Six cables loop down beside an upright servo motor in a robot's column, and they flex whenever the column turns. Something must hold them to the motor itself, as there is no casting within reach.

The only free surface is the motor's brake housing: a plain cylinder, 124 mm in diameter, from 175 to 215 mm above the motor's flange. It has no threads and must not be drilled. Below it the motor's body is 162 mm in diameter, and the cables pass down beside that. The cables come from one side, which is the datum direction. There are two each of 15, 7 and 5 mm, and their plugs are already fitted.

Motor and holder are lowered together through an opening that leaves 125 mm round the motor's axis. The loads are the cables' weight and their springing. Quantity: 40 a year.

With no threads to use, the holder clamps round the cylinder. It is a ring with a 124.2 mm bore, an 11 mm wall and a single 3 mm slit. One M5 screw through two 8 mm ears, with a nut behind them, closes it. It is 30 mm wide, within the 40 mm available.

On the datum side a block reaches out to 96.5 mm radius, inside the 125 mm limit. It has six lanes at 91 mm radius, side by side, which keeps the thickest cables 2.5 mm off the motor's body. Each is 0.6 mm smaller than its cable, and its mouth is 0.8 of the lane's width. A cable snaps in from outside, plug and all, and stays.

The mouths and the slit need a tough plastic that bends without cracking. PA12 does, and powder printing forms the undercut lanes without a mould, which suits 40 a year. The ear with the screw is a quarter turn from the lanes, clear of the cables.

CAD program (CadQuery, mm):

```python
"""Pot cable collar. z = 0 is its lower face, 177 mm above the motor's flange; x is the datum direction."""

import math
import cadquery as cq

CLEARANCE = {4: 4.5, 5: 5.5, 6: 6.6, 8: 9, 10: 11, 12: 13.5, 16: 17.5}


def polar(r, angle):
    return r * math.cos(math.radians(angle)), r * math.sin(math.radians(angle))


BRAKE_RADIUS = 62
KINDS = ("power", "feedback", "encoder")
WIRES = {(kind, axis): d for kind, sizes in zip(KINDS, ((15, 15), (7, 7), (5, 5))) for axis, d in enumerate(sizes, 1)}
SQUEEZE = 0.6
LANE_WEB, LANE_LIP, COLLAR_WIDTH, COLLAR_WALL, COLLAR_SLIT, COLLAR_EAR = 2.5, 5.5, 30, 11, 3, 8

# Clamped on a motor's brake, it holds the cables that are clipped into its lanes: their radius, and the angle of each from the motor's x.
LANE_RADIUS = 91
wires = (("feedback", 1), ("power", 1), ("encoder", 1), ("power", 2), ("feedback", 2), ("encoder", 2))  # clockwise
widths = [LANE_WEB + WIRES[wire] for wire in wires]
lanes = {
    wire: math.degrees((sum(widths) / 2 - sum(widths[:k]) - widths[k] / 2) / LANE_RADIUS)
    for k, wire in enumerate(wires)
}

BOLT = 5
GRIP = COLLAR_SLIT + 2 * COLLAR_EAR


def radial_slot(place, angle, width, length, height):
    return (
        cq.Workplane("XY")
        .box(length, width, height, centered=(False, True, False))
        .rotate((0, 0, 0), (0, 0, 1), angle)
        .translate((*place, 0))
    )


RUN = 0.1  # between the brake and the collar's bore, on the radius

brake, rim = BRAKE_RADIUS + RUN, LANE_RADIUS + LANE_LIP
screw_y = BRAKE_RADIUS + COLLAR_WALL + 6
held = {wire: WIRES[wire] - SQUEEZE for wire in lanes}
span = 2 * max(abs(angle) + math.degrees((held[wire] / 2 + LANE_WEB) / LANE_RADIUS) for wire, angle in lanes.items())

lane_block = (
    cq.Workplane("XZ")
    .polyline([
        (brake, 0),
        (rim - 1, 0),
        (rim, 1),
        (rim, COLLAR_WIDTH - 1),
        (rim - 1, COLLAR_WIDTH),
        (brake, COLLAR_WIDTH),
    ])
    .close()
    .revolve(span, (0, 0, 0), (0, 1, 0))
    .rotate((0, 0, 0), (0, 0, 1), -span / 2)
)

collar = (
    cq.Workplane("XY")
    .circle(brake + COLLAR_WALL)
    .extrude(COLLAR_WIDTH)
    .union(lane_block)
    .union(radial_slot((0, 0), 90, GRIP, screw_y + 7, COLLAR_WIDTH))  # ears
    .cut(cq.Workplane("XY").circle(brake).extrude(COLLAR_WIDTH))
    .cut(radial_slot((0, 0), 90, COLLAR_SLIT, 2 * rim, COLLAR_WIDTH))
)

screw_hole = (
    cq.Workplane("YZ", origin=(-GRIP / 2, screw_y, COLLAR_WIDTH / 2))
    .circle(CLEARANCE[BOLT] / 2)
    .extrude(GRIP)
)
collar = collar.cut(screw_hole)

for wire, d in held.items():
    place = polar(LANE_RADIUS, lanes[wire])
    collar = (
        collar
        .cut(cq.Workplane("XY").center(*place).circle(d / 2).extrude(COLLAR_WIDTH))
        .cut(radial_slot(place, lanes[wire], 0.8 * d, 2 * LANE_LIP, COLLAR_WIDTH))
    )

result = collar
```
